A pawl locks the brake wheel of a hand winch. It needs a fixed pin to swing on, mounted on the frame's side wall.

- Wall: 3.5 mm steel with an 8.2 mm hole. An M8 lock nut, 8 mm high, goes on from outside.
- Distances from the wall's inner face: the pawl, with a 10.2 mm bore, lies from 6 to 11 mm.
- A coil spring with a 17 mm inside diameter surrounds the pin between the wall and the pawl.
- The pawl is kept on by a DIN 6799 clip, size 8, 1 mm thick, and must swing freely.
- Load: 1.55 kN across the pin, at the pawl's mid-thickness.
- The fitter reaches the inside with a spanner only.
- Rain and road salt; 30,000 a year.

The pin stands out from one wall, so it needs a broad foot. I give it a hexagon collar, 14 mm across flats and 6 mm high. It seats on the wall, spaces the pawl at the right distance, and gives the spanner a hold while the nut is tightened. Its corners measure 16.2 mm, so the spring still fits round it.

The pawl's push acts 8.5 mm from the wall, a tilting moment of 13 Nm. Over the collar's 7 mm half-width, that asks under 2 kN of the M8 stud, well below its normal preload. At the collar's face the 10 mm journal sees only about 40 MPa.

The clip's groove starts at 11.3 mm, which leaves the pawl 0.3 mm of play. The stud is 14 mm long, enough to pass right through the nut.

A short stepped pin with a hexagon is ordinary cold-heading work. I use 23MnB4, roll the thread, turn the clip's groove, which heading cannot form, then harden to class 8.8 and zinc plate.

The model, in CadQuery:

```python
"""Pawl pivot."""

import math

import cadquery as cq

WIDTH = 120
SHEET = 3.5
WALL_X = WIDTH / 2 - SHEET
JOURNAL_D = 22
END_PLAY = 0.5  # of the near bush between backing plate and circlip, whose sizes stray by 0.35 in all
NEAR_BUSH = dict(bore=JOURNAL_D, seat=26, flange=28, flange_t=1.5, length=7.5)
PLATE_T = 5
DISC_T = 1.5
WHEEL_T = 6
RECESS = 3
PLATE_X = -WALL_X + NEAR_BUSH["flange_t"] + END_PLAY
WEB_X = PLATE_X + PLATE_T + DISC_T
WHEEL_X = WEB_X - RECESS
PIVOT_D, PIVOT_HEX, PIVOT_THREAD, PIVOT_STUD, PIVOT_TIP = 10, 14, 8, 14, 8.5  # a spanner holds it by the hexagon
PAWL_T = 5
PAWL_CLIP = (8, 16, 1)  # DIN 6799: groove, outside, thickness
PAWL_X = WHEEL_X + (WHEEL_T - PAWL_T) / 2
PIVOT_GAP = PAWL_X + WALL_X
PAWL_CLIP_Z = PIVOT_GAP + PAWL_T + 0.3


def turned(*outline):
    """A solid of revolution about z from (diameter, z) points."""
    return (
        cq.Workplane("XZ")
        .polyline([(d / 2, z) for d, z in outline])
        .close()
        .revolve(360, (0, 0), (0, 1))
    )


def hexagon(flats, height):
    edge = 0.06 * flats
    return (
        cq.Workplane("XY")
        .polygon(6, flats / math.cos(math.radians(30)))
        .extrude(height)
        .intersect(turned((0, 0), (flats, 0), (1.2 * flats, edge), (1.2 * flats, height - edge), (flats, height), (0, height)))
    )


groove, top = PAWL_CLIP_Z + PAWL_CLIP[2] + 0.05, PIVOT_GAP + PIVOT_TIP
pivot = turned(
    (0, -PIVOT_STUD), (PIVOT_THREAD, -PIVOT_STUD), (PIVOT_THREAD, 0), (PIVOT_D, 0), (PIVOT_D, PAWL_CLIP_Z), (PAWL_CLIP[0], PAWL_CLIP_Z),
    (PAWL_CLIP[0], groove), (PIVOT_D, groove), (PIVOT_D, top - 0.5), (PIVOT_D - 1, top), (0, top),
).union(hexagon(PIVOT_HEX, PIVOT_GAP))

result = pivot
```
